- See-through guard over a 6,000 rpm rotor. A loose 0.4 g tube can hit it at 28 m/s.
- Datum, in mm: rotor axis and bench; y rearward, z up.
- Rotor and tubes sweep a radius of 46, up to z 87.
- Hinge: two sprung pins, Ø3.15 to 3.35, at y 50, z 50.5, standing out 13 from a block 50 wide whose top and back are at 55.5. The lid opens at least 90 degrees and rests there unaided.
- Shut, it rests on a rim at z 33 in front, rising to 43 behind. Inside the rim a deck rises to z 50, reaching y −71 and x ±54.5 at its top and y −80 at the front rim; behind y 38 it slopes down to the rim again. A window for the latch, 31.4 wide, cuts its front back to y −69.5. The lid must clear the deck.
- Latch: a sprung hook, nose at y −73.6, z 44.3, between cheeks 9 apart; the closing lid must push it forward. The tab round it is 28 wide at z 29, 18 wide at z 47.
- Two plungers at (±51.8, 17), under slots at x ±55, must be held down to z 37.5.
- Wiped with 70% ethanol; 20,000 a year.

It has to be clear and take a blow, which points to polycarbonate, moulded in a polished tool and gated at the crown. The wall is 2 to 2.5 mm, because the inside is the outside scaled down.

Ethanol and standing strain craze this material, so nothing on the lid is meant to flex as a spring. The keeper is a stiff tongue 7 mm wide. Its sloped front pushes the hook forward and runs out to an edge, then 1.2 mm of it lies under the hook. Keeper and pin holes need slides.

Pointed lugs find the rim's slots and press the plungers. The eyes are 3.45 mm, free on the largest pin, and square bosses carry them out to the pins' ends. The rear notch is cut so that its outer edge comes to rest on the back of the hinge block at 100 degrees, past the balance point, which makes the open stop without another piece.

The part in FreeCAD (millimetres):

```python
"""Lid."""

import math
import FreeCAD as App
import Part
from FreeCAD import Vector

DRAFT = 0.6
CROWN_Z = 111.5
PIP_H = 0.5
NOSE = 0.6  # fullness of the front
DOME = ((32, 84.5, 58, 59.5, 0.82), (62, 68, 56, 58.5, 0.82), (74.5, 54, 52, 56, 0.82), (98.5, 63.5, 57.5, 52, 0.8),
        (110.5, 35, 52.5, 40.5, 0.62), (111, 7.5, 26.5, 18.5, 0.56), (CROWN_Z, 2, 2, 2, 0.56))
RIM_FRONT, RIM_BACK, RIM_RISE = 33, 43, (-70, -38, -16, 12)  # the rim climbs in an S between these y
LID_INSIDE, LID_CENTRE = 0.965, Vector(0, -6, 52)  # the inside is the dome scaled: a wall of 2 to 2.5
HINGE_HALF = 25
HINGE_Y, HINGE_Z = 50, 50.5
PIN_L = 24
PIN_X = 14
PIN_EYE = 3.45
KNUCKLE_W = 4.4
KNUCKLE_Y = 46
KNUCKLE_Z = 45
EYE_BOSS = (5, 6)
HEEL = App.Placement(Vector(0, 55.8, 57.25), App.Rotation(Vector(1, 0, 0), 6))  # the edge that lies on the block when the lid is open
LUG_X = 55.3
LUG_Y = 18
LUG_Z = 37.5
GUIDE_X, GUIDE_Y, GUIDE_W, GUIDE_TURN = 54.3, -34, 7, 14
KEEPER = ((-71.4, 51), (-71.6, 40), (-73, 40), (-74.8, 43.5), (-73.3, 43.8), (-73.3, 51))  # y, z; the ramp runs out to an edge
KEEPER_W = 7
TAB_Y = -71
TAB_Z = 29
TAB_PLAY = 0.6
TAB_ARCH = 0.7
TAB_R = 3
TAB_FRONT = ((14, 0), (13.5, 10), (9, 18.2))  # half width, height


def egg(z, front, back, side, full):
    """The control points of a row's four quarters."""
    tips = [Vector(0, back, 0), Vector(-side, 0, 0), Vector(0, -front, 0), Vector(side, 0, 0)]
    return [[p + Vector(0, 0, z) for p in (a, a + b * k, b + a * k, b)]
            for a, b, k in zip(tips, tips[1:] + tips[:1], (full, NOSE, NOSE, full))]


def bezier(points):
    curve = Part.BezierCurve()
    curve.setPoles(points)
    return curve.toShape()


def shell(rows):
    """A smooth solid from the first row to the last."""
    eggs = [egg(*row) for row in rows]
    faces = []
    for quarter in zip(*eggs):
        surface = Part.BezierSurface()
        surface.increase(len(rows) - 1, 3)
        for i, row in enumerate(quarter, 1):
            for j, point in enumerate(row, 1):
                surface.setPole(i, j, point)
        faces.append(surface.toShape())
    for end in (eggs[0], eggs[-1]):
        faces.append(Part.Face(Part.Wire([bezier(quarter) for quarter in end])))
    return Part.makeSolid(Part.makeShell(faces))


def turned(*points):
    """A solid of revolution about z from (radius, height) corners."""
    corners = [Vector(r, 0, z) for r, z in points]
    face = Part.Face(Part.makePolygon(corners + corners[:1]))
    return face.revolve(Vector(0, 0, 0), Vector(0, 0, 1), 360)


def across(points, width):
    """A (y, z) outline extruded evenly along x."""
    corners = [Vector(-width / 2, y, z) for y, z in points]
    return Part.Face(Part.makePolygon(corners + corners[:1])).extrude(Vector(width, 0, 0))


def post(x, y, tip, root, size, turn=0, draft=DRAFT):
    """An oblong post that has its size at the tip and widens by the draft toward the root."""
    sections = []
    for z, more in ((tip, 0), (root, 2 * abs(root - tip) * math.tan(math.radians(draft)))):
        w, d = (size[0] + more) / 2, (size[1] + more) / 2
        sections.append(Part.makePolygon([Vector(x - w, y - d, z), Vector(x + w, y - d, z), Vector(x + w, y + d, z),
                                          Vector(x - w, y + d, z), Vector(x - w, y - d, z)]))
    solid = Part.makeLoft(sections, True, True)
    if turn:
        solid.rotate(Vector(x, y, 0), Vector(0, 0, 1), turn)
    return solid


def under_rim():
    """All that lies under the lid's edge, which clears the rim at the back and curls round the hinge."""
    low, high = RIM_FRONT, RIM_BACK + 0.3
    x = -120
    rise = [Vector(x, y, z) for y, z in zip(RIM_RISE, (low, low, high, high))]
    radius = HINGE_Z - high
    start, middle, end = [Vector(x, HINGE_Y + radius * math.sin(math.radians(a)), HINGE_Z - radius * math.cos(math.radians(a)))
                          for a in (0, 25, 50)]
    corners = [end, Vector(x, 150, end.z), Vector(x, 150, -50), Vector(x, -150, -50), Vector(x, -150, low), rise[0]]
    edges = [bezier(rise), Part.LineSegment(rise[-1], start).toShape(), Part.Arc(start, middle, end).toShape()]
    edges += Part.makePolygon(corners).Edges
    return Part.Face(Part.Wire(edges)).extrude(Vector(240, 0, 0))


def dome(depth=0):
    """The lid's solid form: 0 at its outside, 1 at its inside."""
    solid = shell(DOME)
    if depth:
        solid.scale(1 - depth * (1 - LID_INSIDE), LID_CENTRE)
    return solid


def tab_outline(play=0):
    """The tab as seen from the front, extruded through the lid's wall."""
    side = [(x + play, z + play) for x, z in TAB_FRONT]
    flanks = [Vector(-x, 3, z) for x, z in reversed(side)] + [Vector(x, 3, z) for x, z in side]
    arch = Part.Arc(flanks[-1], Vector(0, 3, side[-1][1] + TAB_ARCH), flanks[0]).toShape()
    solid = Part.Face(Part.Wire(Part.makePolygon(flanks).Edges + [arch])).extrude(Vector(0, -120, 0))
    corners = [e for e in solid.Edges if e.BoundBox.YLength > 100 and e.CenterOfMass.z > 5]
    return solid.makeFillet(TAB_R + play, corners)


def lid_notches():
    """The room for the hinge block and for the tab."""
    return [post(0, -6, 0, -16, (2 * HINGE_HALF + 0.8, 16)).transformed(HEEL.toMatrix()),
            tab_outline(TAB_PLAY).translated(Vector(0, TAB_Y, TAB_Z))]


def pin_eye(side):
    length = 60
    return Part.makeCone(PIN_EYE / 2, PIN_EYE / 2 + length * math.tan(math.radians(DRAFT)), length,
                         Vector(side * HINGE_HALF, HINGE_Y, HINGE_Z), Vector(side, 0, 0))


def make_lid():
    lid = dome().cut(dome(1))
    middle = dome(0.5)
    for s in (-1, 1):  # knuckles, and the ribs that stiffen the rim beside the deck
        lid = lid.fuse(post(s * (HINGE_HALF + 0.3 + KNUCKLE_W / 2), KNUCKLE_Y + 5, KNUCKLE_Z, 100, (KNUCKLE_W, 10)).common(middle))
        lid = lid.fuse(post(s * GUIDE_X, GUIDE_Y, RIM_FRONT, 60, (5, GUIDE_W), -s * GUIDE_TURN).common(middle))
        # Where the pin passes the dome, a square-faced boss closes round it and ends flush with it
        lid = lid.fuse(post(s * (PIN_X + PIN_L - EYE_BOSS[0] / 2), HINGE_Y, HINGE_Z + EYE_BOSS[1] / 2, RIM_BACK, EYE_BOSS).cut(middle))
        lid = lid.fuse(post(s * (PIN_X + PIN_L + 1), HINGE_Y, KNUCKLE_Z, 100, (7, EYE_BOSS[1])).common(middle))
    lid = lid.cut(under_rim())
    for s in (-1, 1):  # lugs for the plungers, pointed to find their slots
        lid = lid.fuse(post(s * LUG_X, LUG_Y, LUG_Z + 2, 80, (2, 3)).common(middle))
        lid = lid.fuse(post(s * LUG_X, LUG_Y, LUG_Z + 2, LUG_Z, (2, 3), draft=-11))
    for notch in lid_notches():
        lid = lid.cut(notch)
    lid = lid.fuse(across(KEEPER, KEEPER_W))
    # the pip round the gate
    pip = turned((0, -1), (3.5, -1), (3.5, -0.2), (2.5, PIP_H), (0, PIP_H))
    lid = lid.fuse(pip.translated(Vector(0, 0, CROWN_Z)))
    for s in (-1, 1):
        lid = lid.cut(pin_eye(s))
    return lid.removeSplitter()


result = make_lid()
Part.show(result)
```
